This plate closes the top of a drone's centre frame and carries its electronics. From its centre, six arm roots lie at 60° steps, two of them on the x axis. Each has four M3 screws, at radii 144 and 180 mm and 13.5 mm to either side, and a 5.96 mm boss, 2.4 mm high, at radius 144. Posts take M3 screws at (±72, ±60) and (0, ±141). Four upright webs centred at (±106, ±55.5) run at 122° to x, mirrored, with three M3 screws each at 39 mm pitch. On top sit M3 dampers at (±22.5, ±22.5) and radios held by M3 screws at (±24, ±114). Plugs below, round (±50, ±28) and between y = 50 and 65 on both sides, must be reached from above. A hard landing compresses the plate with 5.3 kN at the inner screws of each root on x. We need 100 a year.

The landing load sets material and thickness. At the inner screws a 36 mm wide lobe loses one 6 mm and two 3.4 mm holes, which leaves 58 mm² in 2.5 mm sheet: 91 MPa on average, and perhaps three times that at a hole's edge. 7075-T6 yields near 500 MPa.

The outline is laser cut. Only the six boss holes and the radios' four need accuracy, so they are cut small and reamed in a jig, the boss holes to 6 mm. The 2.4 mm bosses then end just below the top face. Gussets run 5 mm past each web's centre line, so that the screws have metal on both sides, and 16 mm fillets lead them into the lobes. Windows of 44 × 32 and 128 × 42 mm lie over the plugs. The radios' holes are 4.2 mm, for pressed-in nuts that can't be reached once the frame is closed. Such nuts allow only some 0.08 mm on the hole, and must be of the hardened kind, since ordinary ones don't bite into 7075-T6.

CAD program (build123d, mm):

```python
"""Upper plate."""

import math
from build123d import *

ARMS = 6
HINGE_R = 238  # arm fold
CLEAR_M3 = 3.4
CLINCH_HOLE = 4.2
DECK_T = 2.5
PLATE_X, PLATE_Y, LOBE_R, LOBE_W = 94, 153, 185, 36
POSTS = [(x, y) for x in (-72, 72) for y in (-60, 60)] + [(0, -141), (0, 141)]
SHEAR_WEB_AT, SHEAR_WEB_ANGLE, SHEAR_WEB_PITCH = (106, 55.5), 122, 39  # four webs lead the landing load inward from the two arm roots on x
GUSSET = 5
UPPER_WINDOWS = [*((x, y, 44, 32) for x in (-60, 60) for y in (-28, 28)), *((0, way * y, *size) for way in (-1, 1) for y, size in ((71, (128, 42)), (116, (32, 24))))]  # every plug of the power board lies under one
FLANGES = (-94, -58)
FORK_SCREW_Y = 13.5
BOSS_D = 6
FLIGHT_PITCH = 45
FLIGHT_SCREWS = [(x * FLIGHT_PITCH / 2, y * FLIGHT_PITCH / 2) for x in (-1, 1) for y in (-1, 1)]
RADIO_Y = 114
RADIO_PITCH = 48
FORK_SCREWS = [(x, y) for x in FLANGES for y in (-FORK_SCREW_Y, FORK_SCREW_Y)]
SHEAR_WEBS = [Pos(sx * SHEAR_WEB_AT[0], sy * SHEAR_WEB_AT[1]) * Rot(0, 0, sx * sy * SHEAR_WEB_ANGLE) for sx in (-1, 1) for sy in (-1, 1)]
SHEAR_WEB_SCREWS = [(k * SHEAR_WEB_PITCH, 0) for k in (-1, 0, 1)]
RADIO_SCREWS = [(way * RADIO_PITCH / 2, y) for y in (-RADIO_Y, RADIO_Y) for way in (-1, 1)]
thickness = DECK_T
windows = UPPER_WINDOWS
holes = [(CLEAR_M3, POSTS + FLIGHT_SCREWS), (CLINCH_HOLE, RADIO_SCREWS)]
notched = False

with BuildPart() as plate:
    with BuildSketch() as flat:
        with Locations(SHEAR_WEB_AT), Locations(Rot(0, 0, SHEAR_WEB_ANGLE)), Locations((0, -GUSSET)):
            Rectangle(100, 45, align=(Align.CENTER, Align.MIN))
        mirror(about=Plane.XZ)
        mirror(about=Plane.YZ)
        RectangleRounded(2 * PLATE_X, 2 * PLATE_Y, 50)
        with PolarLocations(LOBE_R, ARMS):
            Rectangle(LOBE_R - 60, LOBE_W, align=(Align.MAX, Align.CENTER))
        fillet(flat.vertices().filter_by(lambda v: abs(v.Y) < PLATE_X and abs(v.X) < LOBE_R - 1), 16)
        fillet(flat.vertices().filter_by(lambda v: math.hypot(v.X, v.Y) > LOBE_R), 4)
        for x, y, width, length in windows:
            with Locations((x, y)):
                RectangleRounded(width, length, 7, mode=Mode.SUBTRACT)
        with PolarLocations(HINGE_R, ARMS):
            with Locations(FORK_SCREWS):
                Circle(CLEAR_M3 / 2, mode=Mode.SUBTRACT)
            with Locations((FLANGES[0], 0)):
                Circle(BOSS_D / 2, mode=Mode.SUBTRACT)
            if notched:
                with Locations((FLANGES[1] + 4.5, 0)):
                    SlotCenterToCenter(10, BOSS_D + 0.2, mode=Mode.SUBTRACT)
        with Locations(SHEAR_WEBS), Locations(SHEAR_WEB_SCREWS):
            Circle(CLEAR_M3 / 2, mode=Mode.SUBTRACT)
        for d, places in holes:
            with Locations(places):
                Circle(d / 2, mode=Mode.SUBTRACT)
    extrude(amount=thickness)

result = plate.part
```
